Ground crew read a drone's state from a red lamp under its camera cradle. The cover must protect the lamp's board from drips, let its light through and hold the board in place.

Taken from a point on the cradle's underside, z up:
- M3 threads in the 3 mm floor at x = ±17 mm.
- The floor's front edge is 10 mm ahead of this point.
- Spacers 4 mm long and 6 mm across stand round those screws; the board lies below them. It is 50 x 26 x 1.6 mm, centred at x = 4 mm, with its LEDs facing down.
- A thin two-core lead comes in at the +x end, above the board.
- The cradle pitches 60° each way about an axis 44 mm above the floor and 8 mm behind this point. Everything must stay within 73 mm of that axis.
- Ten a year.

The cover is a thin cup that must pass red light, so it is printed in red resin, mouth up. It measures 68 x 34 mm and reaches 22 mm down, with 1.6 mm walls. A 4 mm chamfer round the bottom keeps its furthest edge about 69 mm from the pitch axis.

Two pillars, 9.6 mm across, rise inside to 5.6 mm below the floor. That is the spacer plus the board, so the same two screws clamp cover, board and spacers in one stack. The rim stops 0.3 mm short of the floor. The pillars therefore take the clamping, and the thin walls are not squeezed.

Counterbores sink the screw heads and leave 3.4 mm of resin under them. An M3 x 12 then ends flush with the floor's upper face: 3.4 + 1.6 + 4 + 3 = 12 mm.

A notch 4 mm wide in the +x end lets the lead in above the board.

As drawn, the cover does not keep drips off the board: it reaches 17 mm forward and the floor only 10 mm, so a slot 5.4 mm wide inside the front wall is open from above, with 3 mm of the board under it. The cradle's designer is therefore asked for a tongue on the floor's front edge, in the same sheet, from x = -35 to 35 mm and 8 mm further forward, to 18 mm ahead of the point. It covers the slot and passes the cover's outside by 1 mm in front and at each end. Its front edge stays about 51 mm from the pitch axis. The cover keeps drips off the board only under a cradle that has this tongue, and is not made before the cradle's drawing shows it.

CAD program (build123d, mm):

```python
"""Status cover. A red cup under the cradle, whose floor is z = 0; its two pillars press the board on the spacers."""

from build123d import *

CLEAR_M3 = 3.4
BOARD_SPACER = 4
STATUS_L = 68
STATUS_W = 34
STATUS_H = 22
STATUS_WALL = 1.6
STATUS_SCREW_X = 17
STATUS_SEAT = 3.4
STATUS_BOARD_T = 1.6
BASE = (Align.CENTER, Align.CENTER, Align.MIN)
SIGNS = (1, -1)

ledge = -BOARD_SPACER - STATUS_BOARD_T
with BuildPart() as cover:
    with BuildSketch(Plane.XY.offset(-0.3)):
        RectangleRounded(STATUS_L, STATUS_W, 6)
    extrude(amount=0.3 - STATUS_H)
    chamfer(cover.faces().sort_by(Axis.Z)[0].edges(), 4)
    offset(amount=-STATUS_WALL, openings=cover.faces().sort_by(Axis.Z)[-1])
    with Locations(*[(side * STATUS_SCREW_X, 0, -STATUS_H) for side in SIGNS]):
        Cylinder(4.8, STATUS_H + ledge, align=BASE)
    with Locations(*[Pos(side * STATUS_SCREW_X, 0, -STATUS_H) * Rot(180, 0, 0) for side in SIGNS]):
        CounterBoreHole(CLEAR_M3 / 2, 3.2, STATUS_H + ledge - STATUS_SEAT)
    with Locations((STATUS_L / 2, 0, 0)):
        Box(8, 4, -2 * ledge, mode=Mode.SUBTRACT)

result = cover.part
```
